Each wheel of an orchard cart stands in a fork, and this is one of its two upright sides, 160 mm apart inside. From the wheel's axle, it rises to the top of a 12 mm thick crown plate at 180 mm, to which it is welded; the axle is M14 with flats 10 mm apart, clamped by nuts, and must drop out downward with the wheel. Over a ridge the two sides carry 2.5 kN, a skid pushes the tyre along the axle with 660 N, and the wheel's brake twists the axle with 50 N m. Stones and mud strike it; 600 a year.

A flat plate with one outline suits the laser, and 12 mm S355 gives it stiffness across the wheel, where it is weakest. I make it 68 mm wide and open the middle, which leaves two bars of 15 mm with 38 mm between them. The gap starts 22 mm above the axle and runs out at the top, where a tongue of the crown can sit between the bars and locate the leg for welding.

In a skid each side takes 330 N, 168 mm below the crown: 55 N m. Two bars of 15 x 12 mm see 77 MPa from that.

The axle's seat is a slot 10.4 mm wide, open at the bottom and rounded at its upper end to the axle's 14 mm. The flats can't turn in it, so it takes the brake's twist, and with the nuts loose the wheel drops out. Small chamfers at the mouth guide it back in. The foot ends 15 mm below the axle, with corners of 6 mm radius.

The model, in FreeCAD:

```python
"""Fork leg."""

import math

import FreeCAD as App
import Part
from FreeCAD import Vector

TYRE_R = 142
AXLE = 14
FORK_T = 12
FORK_W = 68
FORK_BAR = 15
CROWN_TOP = 322
BRIDGE_UP, BRIDGE_DOWN, SLOT = 22, 15, 10.4
WINDOW = FORK_W - 2 * FORK_BAR
LEG_H = CROWN_TOP - TYRE_R


def plate(width, length, y):
    """Plate centred on x, from y upwards, with its two lower corners rounded."""
    box = Part.makeBox(width, length, FORK_T, Vector(-width / 2, y, 0))
    corners = [e for e in box.Edges
               if abs(e.CenterOfMass.y - y) < 1e-4 and abs(e.CenterOfMass.z - FORK_T / 2) < 1e-4]
    return box.makeFillet(6, corners)


outline = plate(FORK_W, LEG_H + BRIDGE_DOWN, -BRIDGE_DOWN)
window = plate(WINDOW, 2 * LEG_H, BRIDGE_UP)

# axle seat: flats SLOT apart, round at the top, open and chamfered at the bottom
x = SLOT / 2
y = math.sqrt((AXLE / 2) ** 2 - x ** 2)
sides = Part.makePolygon([
    Vector(-x, y, 0),
    Vector(-x, -BRIDGE_DOWN + 1, 0),
    Vector(-x - 1, -BRIDGE_DOWN, 0),
    Vector(x + 1, -BRIDGE_DOWN, 0),
    Vector(x, -BRIDGE_DOWN + 1, 0),
    Vector(x, y, 0),
])
top = Part.Arc(Vector(x, y, 0), Vector(0, AXLE / 2, 0), Vector(-x, y, 0)).toShape()
seat = Part.Face(Part.Wire(sides.Edges + [top])).extrude(Vector(0, 0, FORK_T))

result = outline.cut(window).cut(seat).removeSplitter()
Part.show(result)
```
